The rotor of our four-pole, 0.75 kW induction motor needs its conductors: bars through the core, joined at both ends.

Datum is one end face of the core. The core is 112 mm long, 61.5 mm across, with a 24 mm bore. Its 18 closed slots lie between radii of 20.2 and 30.0 mm, have 30.6 mm² each and twist by 15° from end to end. They were sized for a conductor of about 35 MS/m. Our die caster pours only A380.

The finished rotor is pushed through a 62 mm stator bore. The winding's ends beyond it are 66 mm inside. The shaft, pressed in afterwards, has a 26 mm collar against one end of the core. Beyond the other end, the rear shield's bearing hub, 52 mm across, begins 11 mm from the core.

The motor should run near 1,400 rpm in a 50 Hz field, give 5.1 Nm continuously and an estimated 14 Nm at pull-out. The hall reaches 40 °C. Plan for 3,000 a year.

Closed, twisted slots cannot take loose bars, so the cage is die cast straight into the core. Bars and end rings become one piece, with no joints to heat up.

The rings are free to choose. Each is 32 mm inside, 60 mm outside and 7 mm long. They pass the 62 mm stator bore and leave 3 mm round the shaft's collar and 4 mm before the rear shield's hub. With 18 bars and four poles a ring carries 1.46 times a bar's current, but its section is about 94 mm² against 30.6. Its current density is therefore under half the bar's. The rings' sides taper by 0.5 mm over their length to leave the die.

The metal is the weak point. A380 is all our caster pours, but it conducts less than half as well as the slots need, so we expect about 1,250 rpm and an overheating motor. 99.7% aluminium reaches 35 MS/m, so a caster for that must be found before production.

The model, in build123d:

```python
"""Cage."""

from math import cos, pi, sin
from build123d import *

CORE_LENGTH = 112
SLOTS = 24
END_RING = (32, 60, 7)
BARS, BAR_CENTRES, ROTOR_TOOTH, SKEW = 18, (21.2, 27.8), 5.3, 360 / SLOTS


def turned(profile, radius=0):
    """The solid of a closed profile of (radius, z) about Z."""
    with BuildPart(mode=Mode.PRIVATE) as part:
        with BuildSketch(Plane.XZ) as sketch:
            Polygon(*profile, align=None)
            if radius:
                fillet(sketch.vertices().filter_by(lambda v: v.X > 0), radius)
        revolve(axis=Axis.Z)
    return part.part


def rotor_bars():
    """What fills the rotor's closed slots, between teeth of even width, skewed by one stator slot."""
    lean = pi / BARS
    (low, small), (high, large) = [(c, c * sin(lean) - ROTOR_TOOTH / 2) for c in BAR_CENTRES]
    foot, head = [(c - r * sin(lean), r * cos(lean)) for c, r in ((low, small), (high, large))]
    with BuildSketch(mode=Mode.PRIVATE) as slot:
        with BuildLine():
            for (x, y), end in ((foot, low - small), (head, high + large)):
                ThreePointArc((x, y), (end, 0), (x, -y))
            for side in (-1, 1):
                Line((foot[0], side * foot[1]), (head[0], side * head[1]))
        make_face()
    bar = Solid.make_loft([Pos(0, 0, CORE_LENGTH * k / 2) * Rot(0, 0, SKEW * k / 2) * slot.wire() for k in range(3)])
    return [Rot(0, 0, 360 * k / BARS) * bar for k in range(BARS)]


def end_rings():
    inside, outside, length = END_RING
    return [turned([(inside / 2, z), (outside / 2, z), (outside / 2 - 0.5, z + way * length), (inside / 2 + 0.5, z + way * length)]) for z, way in ((0, -1), (CORE_LENGTH, 1))]


with BuildPart() as cage:
    add(rotor_bars() + end_rings())

result = cage.part
```
